Each of the three motors in a camera head ends in an open can, 120 mm across, with a round circuit board on its end face. We want a cover for it, the same for all three: 12 a year.

From the can's end face, the board and its parts stand 9.6 mm high, within a 100 mm circle. The can has four M3 threads on a 111 circle, at 45° to the lead's direction. One 6 mm lead leaves sideways, in a slit grommet 10.4 mm square, made for a 10 mm notch; its plugs are already on when the cover goes over it. A shaft comes through the middle, in a grommet made for a 26.4 hole in a 3 mm wall. Nothing may stand more than 18 mm off the can. One of the three sits out in the rain, with its shaft level and its lead leaving to the rear; that shaft turns in its grommet, with 0.2 mm of play all round.

It is a round lid with a rim, so I turn it from 6061 bar and anodise it. It is 120 mm across, flush with the can, and 14 mm high. The end wall is 3 mm, as the middle grommet needs, which leaves 11 mm inside: 1.4 mm over the tallest part on the board.

The bore is 102 mm, just clear of the board. That leaves a rim 9 mm wide, and the 111 mm screw circle runs down its middle. The M3 screws pass through the full height of the rim, so no lugs are needed.

The lead is the awkward part. A plain hole would mean threading the plugs through it. Instead the rim has an open notch, 10 mm wide and 10 deep, from the face that meets the can. The cap drops over the lead and squeezes the slit grommet round it. The notch, screw holes and drain hole are done on the mill.

A plain cap wouldn't do for the motor in the rain. Water would creep in between rim and can, and through the 0.2 mm round the turning shaft, and would have no way out. So on that motor the rim goes on a thin bead of silicone sealant, laid inside the screws and across the lead's grommet. It must be the neutral-cure kind, as the acid kind corrodes copper. What still comes in past the shaft leaves by a 4 mm drain hole in the rim, 5.5 mm from the can and a quarter turn from the lead, on the program's +X side, which is the bottom of that motor. The other two caps have the hole as well, so that all are alike. I ask the board's designer to have that motor's board lacquered, about 0.05 mm thick, with its sockets masked.

CAD program (CadQuery, mm):

```python
"""Motor cap. Z is 0 at the can's end face, and the cap stands off it toward -Z; the lead leaves toward -Y."""

import cadquery as cq

CLEAR = {3: 3.4, 4: 4.5, 5: 5.5, 6: 6.6, 8: 9, 10: 11, 12: 13.5, 16: 17.5}
LEAD = 0.5  # chamfer of the rim's outer edge at the can
CAN_D = 120
CAP_H = 14
CAP_T = 3
CAP_BORE = 102
CAP_NOTCH = 10
CAP_BOLTS = (55.5, 45, 360, 4)  # radius, start angle, sweep, count
CAP_DRAIN, CAP_DRAIN_D = (CAN_D / 2 + 1, 0, -5.5), 4  # at the bottom of the motor that sits in the rain; drilled from just outside the rim
LINER_GROMMET = 26.4

cap = (
    cq.Workplane("XY")
    .circle(CAN_D / 2)
    .extrude(-CAP_H)
    .faces(">Z")
    .edges()
    .chamfer(LEAD)
    .faces("<Z")
    .edges()
    .chamfer(1)
    .faces(">Z")
    .workplane(origin=(0, 0, 0))
    .circle(CAP_BORE / 2)
    .cutBlind(CAP_T - CAP_H)
    .pushPoints([(0, 0)])
    .hole(LINER_GROMMET)
    .polarArray(*CAP_BOLTS)
    .hole(CLEAR[3])
)

notch = (
    cq.Workplane("XY")
    .box(CAP_NOTCH, CAN_D + 2 - CAP_BORE / 2, CAP_NOTCH, centered=(True, False, False))
    .translate((0, -CAN_D, -CAP_NOTCH))
)
drain = (
    cq.Workplane("YZ", origin=CAP_DRAIN)
    .circle(CAP_DRAIN_D / 2)
    .extrude(-((CAN_D - CAP_BORE) / 2 + 2))
)

result = cap.cut(notch).cut(drain)
```
